An air cylinder needs a rating label that stays readable for its life in an indoor machine shop, at -10 to 60 °C, with occasional wiping and traces of grease. It goes on the flat, anodised aluminium top of the housing, between two air connections. Their dust covers leave about 45 mm free along the housing, and the flat is about 80 mm wide. The label must not stand up enough to catch a sleeve or a hose. Housings are finished at a rate of 3,000 a year, and the label goes on last, by hand.

Nothing loads this part, so it only has to stick, stay flat and carry a few lines of text. PET film stands up to grease and wiping better than paper, and adhesive avoids drilling into a pressure housing.

The film is 0.1 mm thick, too thin to catch on anything. At 29 x 14 mm it fits the free area with room to spare, so it can be placed by hand without a jig. The corners are rounded to 1 mm, because a sharp corner is the first place where a label lifts.

It is die-cut from adhesive film, which gives the outline and the rounded corners in one stroke.

CAD program (build123d, mm):

```python
"""Label."""

from build123d import *

FILM_T = 0.1
LABEL_W = 29
LABEL_H = 14
LABEL_R = 1

with BuildPart() as label:
    with BuildSketch():
        RectangleRounded(LABEL_W, LABEL_H, LABEL_R)
    extrude(amount=FILM_T)

result = label.part
```
